Design the plate that closes an actuator's gear chamber and carries its 230 V electrics; 3,000 a year. Expect condensation and vibration.

Datum: the output shaft's axis, x right, y back, in mm.

- Support: chamber rim, 92 inside; M4 posts at radius 52, at 30, 130 and 270°.
- Earth: M4 screw into the housing at (-21, -49).
- Shaft bush, true to the gears: 16 outside, 22 x 3 flange underneath.
- Gear spacer to hold down: 2.7 pegs, 2.5 high, radius 42.5, at 0, 90 and 180°.
- M3: switches (25.4, -24.1), (35.7, -1.9); pillars (±15, -30), (-35, 49), (-15, 30), (-15, 63), (52, -8), (82, 7); capacitor (32, 50).
- M2.5: heater, 4.4 W, (33, -51), (47, -35).

Room: housing wall, radius 78 about (12, 0); motor barrel in front of y = -57.4; gear box right of x = 60, in front of y = -2; field cables left of x = -42, beyond radius 49.5.

Everything here mounts on one flat level, so a laser-cut plate with drilled and tapped holes does the job without bends. Galvanised steel resists condensation. It also conducts, so the earth screw passing through it into the housing earths the plate, and it spreads the heater's 4.4 W.

- **Thickness.** At 3 mm, an M3 thread has six full pitches, so pillars and switches need no nuts underneath. The spacer's 2.5 mm pegs also end below the top face. Two M2.5 threads at (-35, ±28) are spare.
- **Centring.** The middle hole is reamed to 16 mm for the pressed bush. Three countersunk M4 screws draw the plate to its place, which keeps the bush in line with the gears.
- **Outline.** On the left the edge follows a 48.5 mm radius, overlapping the chamber's rim by 2.5 mm yet leaving the cables their space. Elsewhere it stays 2 mm inside the housing wall, steps round the gear box and stops just short of the motor barrel.

The model, in FreeCAD:

```python
"""Deck."""

import FreeCAD as App
import Part
from FreeCAD import Vector
from math import cos, radians, sin

Z = Vector(0, 0, 1)


def polar(r, angle):
    return r * cos(radians(angle)), r * sin(radians(angle))


TUB_X = 12
TUB_IN_R = 78
CHAMBER_R = 46
DECK_Z = 93
DECK_T = 3
DECK_SCREWS = [polar(52, a) for a in (30, 130, 270)]
DECK_TOP = DECK_Z + DECK_T
SWITCH_AT = App.Placement(Vector(30.5, -13, DECK_TOP), App.Rotation(Z, 90))
SWITCH_HOLES = [(-11.1, 5.15), (11.1, -5.15)]
FEEDBACK_N = 42
POT_N = 18
POT_Y = -(FEEDBACK_N + POT_N) / 2
STRIP_X, STRIP_POLES = -35, range(-32, 33, 8)  # the two spare threads suit a nine-way terminal strip of 8 mm pitch
STRIP_SCREWS = [(STRIP_X, STRIP_POLES[0] + 4), (STRIP_X, STRIP_POLES[-1] - 4)]
POT_POSTS = [(-15, POT_Y), (15, POT_Y), (STRIP_X, 49)]
BOARD_POSTS = [(-15, 30), (-15, 63), (52, -8), (82, 7)]
CAPACITOR_AT, EARTH_AT, HEATER_AT, HEATER_HOLES = (32, 50), (-21, -49), (40, -43), [(-7, -8), (7, 8)]
SWITCH_SCREWS = [tuple(SWITCH_AT.multVec(Vector(x, y, 0)))[:2] for x, y in SWITCH_HOLES]
HEATER_SCREWS = [(HEATER_AT[0] + x, HEATER_AT[1] + y) for x, y in HEATER_HOLES]
DECK_THREADS = {2.5: STRIP_SCREWS + HEATER_SCREWS, 3: SWITCH_SCREWS + POT_POSTS + BOARD_POSTS + [CAPACITOR_AT]}

SPACER_PEGS = [polar(42.5, a) for a in (0, 90, 180)]

points = [(STRIP_X - 6, -57), (58, -57), (58, 1), (90, 1), (90, 80), (STRIP_X - 6, 80)]
flat = Part.Face(Part.makePolygon([Vector(x, y, 0) for x, y in points + points[:1]]))
deck = flat.extrude(Z * DECK_T)
deck = deck.fuse(Part.makeCylinder(CHAMBER_R + 2.5, DECK_T))  # its edge stays behind the chamber's wall, where the field cables rise
deck = deck.common(Part.makeCylinder(TUB_IN_R - 2, DECK_T, Vector(TUB_X, 0, 0))).removeSplitter()
deck = deck.makeFillet(2, [e for e in deck.Edges if e.BoundBox.ZLength > DECK_T / 2])

holes = []
for d, places in [(16, [(0, 0)]), (4.5, [EARTH_AT]), (3, SPACER_PEGS), *DECK_THREADS.items()]:
    holes += [Part.makeCylinder(d / 2, DECK_T, Vector(x, y, 0)) for x, y in places]
for x, y in DECK_SCREWS:
    holes.append(Part.makeCylinder(2.25, DECK_T, Vector(x, y, 0)))
    holes.append(Part.makeCone(2.25, 4.5, 2.25, Vector(x, y, DECK_T - 2.25)))
deck = deck.cut(holes).removeSplitter()

result = deck
Part.show(result)
```
